- Sits in the inlet bore of a gas flow controller and creates the pressure difference that drives about 0.4% of the gas through a sensor channel 1.5 mm wide, 0.2 mm deep and 16 mm long.
- Datum: the shoulder where the aluminium block's bore steps from 17 to 15 mm; positive is downstream.
- A filter disc presses on the part at -5 mm. Gas arrives through the disc's middle.
- The 15 mm bore ends at +38.1 mm, in an 8 mm hole.
- Sensor taps open into the bore at +12.5 and +28.5 mm. The flow must be laminar and settled at both.
- Full flow is 20 standard l/min, 0.42 g/s of nitrogen.
- No gas may pass round the part unmetered, and it must stay in place when the filter is pulled.
- Clean dry gas, including oxygen.
- Needed: 2,000 a year.

The width of the ring gap rests on one diameter of this part: 14.2 mm in the 15 mm bore leaves 0.4 mm. Width times height cubed gives 45.9 x 0.4³ against 1.5 x 0.2³ for the sensor channel, so about 0.4% goes through the sensor. The Reynolds number is near 1,000 and a slot settles in about 9 mm, so the gap starts 9 mm before the first tap and runs 3 mm past the second.

I turn it from 6061-T6, which expands with the block. The collar, the gap wall and the tail land are cut in one chucking; 0.03 mm of play at each end limits the offset to 0.015 mm. An O-ring in the collar blocks the way round and holds the part in the bore. Six 2.5 mm cross holes feed the gap with 29 mm², and four flats on the tail pass 30 mm², both more than the gap's 18 mm².

Cutting oil left in the blind bore or the cross holes can catch fire in oxygen. So I have the part cleaned for oxygen after turning: washed free of oil and grease, dried, and bagged until it is fitted. Its O-ring goes in dry or with a grease rated for oxygen. The notes at the head of the program ask for both.

CAD program (OpenSCAD, mm):

```openscad
// Orifice tube. z = 0 is the face under the filter and z runs downstream;
// the shoulder of the block's bore is at z = 5.
// Clean for oxygen: wash free of oil and grease, dry, and bag until fitted.
// Fit the O-ring dry or with a grease rated for oxygen.

$fn = 96;

EDGE = 0.3;
GLAND = 1.2;
GLAND_W = 2;
BORE_D = 17;
THROAT_D = 10;
FIT = 0.03;  // a pilot's play in its bore
PILOT_D = BORE_D - FIT;
GAP_BORE = 15;
GAP_D = 14.2;
GAP_L = 28;
COLLAR_L = 5;
GALLERY_W = 3.5;
GALLERY_D = 12;
CROSS_D = 2.5;
CROSS_COUNT = 6;
TAIL_L = 2;
TAIL_FLATS = 12.4;
COLLAR_GROOVE_Z = (COLLAR_L - GLAND_W) / 2;
CROSS_Z = COLLAR_L + GALLERY_W / 2;
GAP_START = COLLAR_L + GALLERY_W;
GAP_END = GAP_START + GAP_L;
ORIFICE_L = GAP_END + 2 * TAIL_L;
eps = 0.01;

// A solid of revolution about z, from [diameter, z] corners.
module turned(profile) {
    rotate_extrude()
        polygon([for (p = profile) [p[0] / 2, p[1]]]);
}

module ring(outside, bore, height) {
    turned([[bore, 0], [outside, 0], [outside, height], [bore, height]]);
}

land = GAP_BORE - FIT;
tail = ORIFICE_L - TAIL_L;

difference() {
    turned([
        [THROAT_D, 0], [PILOT_D, 0], [PILOT_D, COLLAR_L - EDGE],
        [PILOT_D - 2 * EDGE, COLLAR_L], [GALLERY_D, COLLAR_L],
        [GALLERY_D, GAP_START], [GAP_D, GAP_START],
        [GAP_D, GAP_END], [GALLERY_D, GAP_END],
        [GALLERY_D, tail], [land, tail],
        [land, ORIFICE_L - EDGE], [land - 2 * EDGE, ORIFICE_L],
        [0, ORIFICE_L], [0, GAP_START], [THROAT_D, GAP_START]
    ]);

    // its O-ring keeps it in the bore while the filter is changed
    translate([0, 0, COLLAR_GROOVE_Z])
        ring(BORE_D, BORE_D - 2 * GLAND, GLAND_W);

    for (i = [0 : CROSS_COUNT - 1])
        translate([0, 0, CROSS_Z])
            rotate([0, 90, i * 360 / CROSS_COUNT])
                cylinder(d = CROSS_D, h = BORE_D);

    // the tail centres it, and gas passes the flats
    for (i = [0 : 3])
        rotate([0, 0, i * 90])
            translate([TAIL_FLATS / 2, -GAP_BORE / 2, tail - eps])
                cube([GAP_BORE, GAP_BORE, TAIL_L + 2 * eps]);
}
```
